In a cabinet's central lock, a vertical bar drops behind a catch on the rear of each drawer. Design that catch; 16,000 are needed a year.

Datum: the underside and rear edge of the drawer's floor, where a 15 mm deep strip is free for fixing.

- The bar's front plate is 2 mm thick, and its front face is 2.4 mm behind the edge. The catch enters a window in it, 10 mm wide and 24 mm high. On the lowest drawer the plate's lower end does the work of the window's upper edge.
- Locked, the window's upper edge hangs 2.5 mm below the datum, or up to 3.8 mm with play. Unlocked, it is 8.1 mm higher than in the first case.
- Back panel: 26.4 mm behind the edge.
- A locked drawer is tugged with 200 N.
- A drawer shut after locking must lift the 10 N bar by itself and latch.
- Load in the drawer can tilt the catch's tip up by 0.9 mm.
- Nothing lower than 14 mm below the datum.

The catch is an angle of 2 mm DC01 with a blade running back from its upright leg. Its foot, 27 x 15 mm, is welded under the floor's edge. The bar bears on the barb at about the level of that weld, so a tug runs straight into the floor.

The blade's neck is 8 mm high and its barb rises 6.5 mm above it. The locked bar overlaps the barb by 5 mm; unlocked, it clears it by 3.1 mm. The barb's face has 2 mm of play behind the bar. With 200 N acting 8 mm above the neck's middle, the neck sees 1,600 / 21.3 + 200 / 16 = 88 MPa.

Behind the barb a 30 degree ramp falls to 3 mm below the neck's top. Even a low bar and a raised tip leave about 2 mm of lead-in. The tip stops 2 mm short of the back panel.

With one bend and a flat outline it suits a progressive die, then tumbling, welding and powder coat.

CAD program (FreeCAD, mm):

```python
"""Hook. Welded under a tray's rear edge, so that a pull runs straight into the floor; z = 0 is the top of its neck.

The ramp lifts a bar that is down."""

from math import cos, radians, sin, tan

import FreeCAD as App
import Part
from FreeCAD import Vector

D = 406
T = 0.8
GUIDE_T = 1.5
LOCK_T = 2
LAP = 15  # flanges for spot welds
BACK_Y = D - 2 * T  # inside face of the back
FRONT_T = 18
TRAY_L = 360
TRAY_BACK = FRONT_T + TRAY_L
BAR_DEPTH = 22
BAR_Y = BACK_Y - 2 * GUIDE_T + LOCK_T / 2
HOOK_NECK, HOOK_BARB, HOOK_CREST, HOOK_RAMP, HOOK_FOOT, HOOK_PLAY = 8, 6.5, 1.5, 30, 26, 2


def bend(radius):
    """Points at the start, middle and end of the quarter bend from neck to foot."""
    return [Vector(-1.5 * LOCK_T + radius * cos(radians(a)), 0, radius * sin(radians(a))) for a in (0, 45, 90)]


barb, tip = BAR_Y - BAR_DEPTH + LOCK_T + HOOK_PLAY - TRAY_BACK, BACK_Y - HOOK_PLAY - TRAY_BACK
nose = HOOK_BARB - (tip - barb - HOOK_CREST) * tan(radians(HOOK_RAMP))

outer, inner = bend(2 * LOCK_T), bend(LOCK_T)
section = Part.Wire([
    Part.Arc(*outer).toShape(),
    *Part.makePolygon([outer[2], Vector(-HOOK_FOOT, 0, 2 * LOCK_T), Vector(-HOOK_FOOT, 0, LOCK_T), inner[2]]).Edges,
    Part.Arc(*reversed(inner)).toShape(),
    *Part.makePolygon([inner[0], Vector(-LOCK_T / 2, 0, -HOOK_NECK), Vector(LOCK_T / 2, 0, -HOOK_NECK), outer[0]]).Edges,
])
hook = Part.Face(section).extrude(Vector(0, -LAP, 0))
corners = [e for e in hook.Edges if e.BoundBox.XMax < -HOOK_FOOT + 0.01 and e.BoundBox.ZLength > 1]
hook = hook.makeFillet(LOCK_T, corners)

profile = [(0, 0), (0, -HOOK_NECK), (tip, -HOOK_NECK), (tip, nose), (barb + HOOK_CREST, HOOK_BARB), (barb, HOOK_BARB), (barb, 0), (0, 0)]
blade = Part.Face(Part.makePolygon([Vector(-LOCK_T / 2, y, z) for y, z in profile])).extrude(Vector(LOCK_T, 0, 0))
blade = blade.makeFillet(1, [e for e in blade.Edges if e.BoundBox.XLength > 1 and e.BoundBox.YMin > 1])

result = hook.fuse(blade).removeSplitter()
Part.show(result)
```
